- Sets the air gap between a magnetic encoder's read head and its code ring in a robot joint.
- Datum: the joint's axis, and the metal deck under the read head.
- Read head: a 1.6 mm board shaped as an arc, radius 23 to 36 mm, 48° to each side of its middle. Its chip stands 1.3 mm above the board.
- M2 x 5 screws pass the board at radius 31 mm, -24° and +40° from the middle, into threads in the 4 mm deck.
- Code ring: 52 mm across, already mounted. Its underside lies 3.3 to 5.0 mm above the deck, as tolerances fall; it is gauged for each joint.
- Gap wanted: 0.4 mm, to within 0.1.
- The piece goes in sideways under the ring.
- 200 joints a year.

The board and chip take 2.9 mm and the gap another 0.4, so the deck-to-ring height decides how much must be filled. A set of thicknesses in steps of 0.1 mm, up to 1.7, brings the gap within 0.05 mm. A ring 4.1 mm above the deck takes the shim of 0.8 mm.

Two loose washers would do the same, but they'd have to be held in line with the screw holes while the board slides in over them, and the board would bend between them. One flat piece with the board's own outline supports it everywhere and slides in from the side.

It is laser cut from 304 sheet, which is hardly magnetic, so it doesn't disturb the code ring's field. The two 2.4 mm holes pass the M2 screws. With the thickest shim 1.7 mm of thread still hold, enough for a 3 g board.

The model, in build123d:

```python
"""Large reader shim."""

from math import cos, radians, sin
from build123d import *

CLEARANCE = {2: 2.4, 3: 3.4, 4: 4.5, 5: 5.5, 6: 6.6, 8: 9}
LIP = 1.3  # the output flange's bright rim
SLIDE_RING, BAND_STRETCH = 1, 0.022
BEARING_LIP = 1
WAVE_SPRING = 1
ROTOR_OVERHANG = 1
STAR_T = 2
PIN_GAP = 1
DISC_T = 1
LINING_T = 0.5
CLUTCH_SPRING = 1.5
CLUTCH_WELL = 1.5
NUT_COLLAR = 1
NUT_WALL = 1.5
READER_HOLES = (-24, 40)
CHIP_H, RIDE_HEIGHT, READER_SHIM = 1.3, 0.4, 0.8  # the output reader's shim is chosen from 0 to 1.7, in steps of 0.1, to give the ride height
SINK_ROOM = 12
SINK_T = 4
STANDOFF = 8
BOARD_T = 1.6
NOSE_L = SINK_T + SINK_ROOM - LINING_T - STAR_T - PIN_GAP


class JointSize:
    """One size of joint. z runs along its axis from the coupling face to the cap; the side port looks along x."""

    def __init__(self, **sizes):
        vars(self).update(sizes)
        self.r, self.port_r, self.plate_r = self.d / 2, self.d / 2 - 1, self.plate_d / 2
        self.band_w, self.band_bore = self.skirt_z - LIP, round(self.skirt_d * (1 - BAND_STRETCH), 1)
        self.front_z = self.skirt_z + SLIDE_RING + 0.2
        self.web_z = self.spigot_l + 0.5
        self.gear_z = self.web_z + self.web
        self.case_z = self.gear_z + self.ring_w
        self.bulkhead_z = self.gear_z + self.gear_l
        self.nose_z = self.gear_z + 1.5
        self.cam_z = self.nose_z + self.gear / 2
        self.motor_z = self.bulkhead_z + BEARING_LIP + self.bearing[2]
        self.stack_z = self.motor_z + 1 + self.winding
        self.rotor_z, self.rotor_l = self.stack_z - ROTOR_OVERHANG, self.stack + 2 * ROTOR_OVERHANG
        self.plate_z = self.stack_z + self.stack + self.winding + 2.5
        self.brake_z = self.plate_z + self.plate_t
        self.well_z = self.brake_z - CLUTCH_WELL
        self.bearing_z = (self.bulkhead_z + BEARING_LIP, self.well_z - BEARING_LIP - WAVE_SPRING - self.bearing[2])
        self.star_z = self.brake_z + LINING_T
        self.lining_z = (self.brake_z, self.star_z + STAR_T)
        self.disc_z = (self.brake_z - DISC_T, self.lining_z[1] + LINING_T)
        self.motor_ring_z = self.disc_z[1] + DISC_T + CLUTCH_SPRING + NUT_COLLAR
        self.sink_z = self.brake_z + SINK_ROOM
        self.deck_z = self.sink_z + SINK_T
        self.lug_z = self.deck_z - NOSE_L
        self.output_ring_z = self.deck_z + READER_SHIM + BOARD_T + CHIP_H + RIDE_HEIGHT
        self.board_z = self.deck_z + STANDOFF
        self.parts_z = self.board_z + BOARD_T
        self.boss_z = self.parts_z + self.pillar
        self.pin_r = self.encoder_d / 2 + 6.5
        self.reader_r, self.rim_r = self.encoder_d / 2 + 5, self.pillar_r - 4.5
        self.lead_r = self.stator_d / 2 - 3.5
        self.journal_d, self.flats, self.clutch_d = self.bearing[0] - 1, self.bearing[0] - 3, self.encoder_d + 2
        self.brake_thread, self.pipe_thread = self.bearing[0] - 2, self.pipe_bearing[0] - 1
        self.spring_bore = self.brake_thread + 2 * NUT_WALL + 0.5
        self.pipe_bore, self.lip_seal_d = self.pipe_bearing[0] - 4, self.shaft_bore + 2


LARGE = JointSize(
    name="Large", d=150, port_z=96, port_x=80, blend=10, seam=61, crown=90, edge=8, skirt_z=14, band_t=3, skirt_d=143,
    pillars=(30, 90, 150, 210, 270, 330), pillar_r=64.5,
    wall=5, spigot_d=133, spigot_l=13.5, port_bore=117, m=5, screws=12, screw_z=8, screw_l=12, web=7, web_screw_l=16,
    gear=32, gear_d=142, gear_l=42, teeth_d=81, ring_d=110, ring_w=14, ring_pcd=100, case_pcd=132, gear_screw_l=40, thread_ring=19, seal_d=142,
    stator_d=100, stack=25, winding=6.5, air_d=75, hub_d=62, bearing=(40, 52, 7), preload=80, shaft_bore=33,
    pipe_bearing=(30, 37, 4), grip=6.8, clutch=300, spring_w=3, plate_d=137, plate_t=4, encoder_d=52, pillar=35, cap_wall=3)


def polar(r, angle):
    return r * cos(radians(angle)), r * sin(radians(angle))


def reader_outline(size):
    """An arc with two screw holes."""
    r = size.encoder_d / 2
    with BuildSketch() as arc:
        Circle(r + 10)
        Circle(r - 3, mode=Mode.SUBTRACT)
        Polygon((0, 0), polar(3 * r, -48), polar(3 * r, 48), align=None, mode=Mode.INTERSECT)
        with Locations([polar(size.reader_r, angle) for angle in READER_HOLES]):
            Circle(CLEARANCE[2] / 2, mode=Mode.SUBTRACT)
    return arc.sketch


size = LARGE
thickness = READER_SHIM

with BuildPart() as shim:
    extrude(reader_outline(size), amount=thickness)

result = shim.part
```
